Two coils in a circuit breaker, one to close and one to trip, each pull a plunger down onto a latch. Design the plunger. Datum: the coil's lower end.

- It slides in a plastic bobbin whose bore is 20.2 mm at the bottom and 20.9 mm at the top.
- It lands on a ledge of the bobbin at 20 mm. The fixed steel core, 18 mm across, ends at 19.8 mm.
- Its stroke is 2.3 mm.
- The upper leg of the steel yoke lies from 56 to 60 mm, with a 20.4 mm hole. The magnetic flux must cross there over the whole stroke.
- A brass striker, 5.03 mm across, is pressed 15 mm into its lower end.
- It must give 67 N at 70% voltage with the coil hot, so flux is precious.
- Indoors, some condensation; 3,000 a year.

Flux is short at 70% voltage, so the plunger fills its bore: a solid cylinder of 20 mm, with 0.1 mm of play a side at the ledge and 0.2 mm in the yoke.

It is 45 mm long. Landed, it reaches from 20 to 65 mm; at rest, from 22.3 to 67.3. Either way it passes right through the yoke's upper leg, and the gap there stays the same over the stroke.

The lower face is flat. Its rim lands on the bobbin's ledge, which leaves 0.2 mm to the core, so leftover magnetism can't hold it down.

Bright 11SMnPb30 is soft enough magnetically and already has its outside size. The part is only parted off, drilled and reamed, then zinc plated. The 5 mm hole is 18 mm deep: 15 for the striker's press fit and 3 to spare, so the striker doesn't touch the bottom.

The part in CadQuery (millimetres):

```python
"""Coil armature. z = 0 is its own lower end, which at rest is 22.3 mm above the coil's lower end."""

import cadquery as cq

CORE_D = 20
ARMATURE_HEIGHT = 45
STRIKER_D = 5
STRIKER_SEAT = 15

armature = (
    cq.Workplane("XY")
    .circle(CORE_D / 2)
    .extrude(ARMATURE_HEIGHT)
    .faces("<Z")
    .workplane()
    .hole(STRIKER_D, STRIKER_SEAT + 3)
)

result = armature
```
